Every line into a robot arm enters through one plate at the back of its cast base. The plate also carries a circuit board on its inner side.

- Casting: a milled face 144 by 124 mm with corners of radius 8, a window of 120 by 100 mm in its middle, and M4 threads at ±64 and ±53 mm from that middle.
- Main socket: body 34 mm across, flange 44 mm square outside, M3 screws on a 36 mm square.
- Air union: M12 x 1, screwed in from outside.
- Board: 52 by 84 mm, on standoffs with M3 studs at ±21 and ±37 mm from its middle.
- Earth: one M4 point with a lug on each side. The inner lug must stay tight while the outer one is changed.
- Plugs are pushed and pulled by hand. Dry room.
- Once the plate is on, nobody can hold a nut behind it.
- Quantity: 1,500 a year.

Since no nut can be held from behind, every fitting screws into the plate itself, and that sets its thickness. In 3.04 mm of steel the M12 x 1 union gets three turns and an M3 screw six. In 1.9 mm the union would have fewer than two. DC01 is laser-cut, tapped in a jig and zinc plated, which keeps the earth point conductive.

Socket and board share the 120 mm window side by side. The socket's 35 mm hole is centred 33 mm left of the middle and 23 mm up, and the board 29 mm to the right. Union and earth point take the free corner under the socket.

The earth hole is tapped M4. A screw driven from inside clamps the inner lug and stands out as a stud, so the outer nut can be loosened without disturbing it. The outline of 143 by 123 mm stays 0.5 mm inside the casting's edge.

The part in FreeCAD (millimetres):

```python
"""Connector plate."""

import FreeCAD as App
import Part
from FreeCAD import Vector

CLEAR = {2: 2.4, 2.5: 2.9, 3: 3.4, 4: 4.5, 5: 5.5, 6: 6.6, 8: 9, 10: 12}


def corners(a, b, x=0, y=0):
    return [(x - a, y - b), (x + a, y - b), (x + a, y + b), (x - a, y + b)]


PLATE = 3.04
BOX_HALF = 72
BOX_HEIGHT = 124
BOX_TAPS = corners(64, 53)
MAIN_SOCKET, MAIN_SPOTS, AIR_INLET, EARTH_SPOT = (-33, 23), corners(18, 18, -33, 23), (-40, -30), (-16, -32)
JUNCTION_AT = (29, 0)
JUNCTION_SPOTS = corners(21, 37)


def rod(d, start, end, spots=((0, 0),)):
    """A cylinder, or one at each spot, from start to end along Z."""
    return [Part.makeCylinder(d / 2, end - start, Vector(x, y, start)) for x, y in spots]


CONNECTOR_HOLES = [(3, MAIN_SPOTS + [(x + JUNCTION_AT[0], y) for x, y in JUNCTION_SPOTS]), (4, [EARTH_SPOT]), (12, [AIR_INLET])]

length, width = 2 * BOX_HALF - 1, BOX_HEIGHT - 1
plate = Part.makeBox(length, width, PLATE, Vector(-length / 2, -width / 2, 0))
plate = plate.makeFillet(8, [e for e in plate.Edges if e.BoundBox.ZLength > PLATE / 2])

bores = rod(CLEAR[4], -1, PLATE + 1, BOX_TAPS)
bores += rod(35, -1, PLATE + 1, [MAIN_SOCKET])
for d, spots in CONNECTOR_HOLES:
    bores += rod(d, -1, PLATE + 1, spots)
plate = plate.cut(bores)

result = plate
Part.show(result)
```
